- Pressure plate of a hinged autoclave lid, raised by hand; 300 a year.
- Datum: its axis and underside. Angles run from one common line.
- It enters a rim of 424 mm bore and must back a gasket reaching radius 207 mm.
- Steam at 2.4 bar gauge lifts it with 30 kN; vacuum loads it the other way. Six locking segments, centred at 30°, 90° and so on, slide on its top and hold it near the edge.
- On top: twelve M6 screws at radius 192 mm, 16.6° either side of each segment's centre; three M6 at radius 122.8 mm, at 90°, 210° and 330°; four welded posts, 20 mm across, on a 140 mm square; a welded 60 mm fan boss at the centre, with an 8 mm shaft.
- Below: twelve M4 at radius 187 mm, from 0°; three M4 at radius 68 mm, from 15°.
- A G1/4 probe passes through at radius 98 mm, 180°.
- Steam at 135 °C, saline, ethanol.

Thirty kilonewtons on a flat plate decides the thickness. At 16 mm the bending stress at the centre is 1.24 × 0.24 × 208² / 16² = 50 MPa, and up to twice that beside the shaft hole, leaving the boss out of account. At 10 mm these would be about 130 and 260 MPa, too much for 316L. Each extra millimetre adds 1.1 kg to a lid that is raised by hand, so I stop at 16.

316L stands up to hot saline better than 304. The blank is cut from plate and turned, which gives a flat seat for the gasket and a flat track for the segments. At 416 mm across it covers the gasket and clears the rim by 4 mm all round. Its edges have 1 mm chamfers.

All the screw holes are blind and 11 mm deep, so 5 mm of metal remains and none can leak. Only two holes go through: 9 mm for the shaft, sealed in the boss above, and the probe's G1/4 thread.

The part in FreeCAD (millimetres):

```python
"""Lid plate."""

import math
import FreeCAD as App
import Part
from FreeCAD import Vector

G14 = (13.16, 1.337)
LID_R = 208
LID_T = 16
RING_SCREW_R = 187
RING_SCREWS = 12
SEGMENT_ANGLES = range(30, 360, 60)
GUIDE_U = 184
GUIDE_V = 55
CAM_IN = 128
GUARD_PCD = 136
PROBE_R = 98


def circle_of(d, count, start=0):
    angles = [math.radians(start + 360 * k / count) for k in range(count)]
    return [Vector(d / 2 * math.cos(a), d / 2 * math.sin(a), 0) for a in angles]


GUIDES = [App.Rotation(Vector(0, 0, 1), a).multVec(Vector(GUIDE_U, v, 0)) for a in SEGMENT_ANGLES for v in (-GUIDE_V, GUIDE_V)]
CAM_GUIDES = circle_of(2 * CAM_IN - 10.4, 3, 90)


def bore(part, places, d, depth):
    """Holes in the part, reaching depth to both sides of each place."""
    return part.cut([Part.makeCylinder(d / 2, 2 * depth, at - Vector(0, 0, depth)) for at in places])


LID_TAPS = [(GUIDES + CAM_GUIDES, LID_T, 6, 5, 9, 11), (circle_of(2 * RING_SCREW_R, RING_SCREWS) + circle_of(GUARD_PCD, 3, 15), 0, 4, 3.3, 8.5, 11)]  # places, face, thread, core, depths

lid = Part.makeCylinder(LID_R, LID_T)
lid = lid.makeChamfer(1, [e for e in lid.Edges if isinstance(e.Curve, Part.Circle)])
lid = bore(lid, [Vector(0, 0, 0)], 9, LID_T)
lid = bore(lid, [Vector(-PROBE_R, 0, 0)], G14[0], LID_T)
for places, z, thread, core, tapped, drilled in LID_TAPS:
    on_face = [at + Vector(0, 0, z) for at in places]
    lid = bore(lid, on_face, thread, tapped)
    lid = bore(lid, on_face, core, drilled)

result = lid
Part.show(result)
```
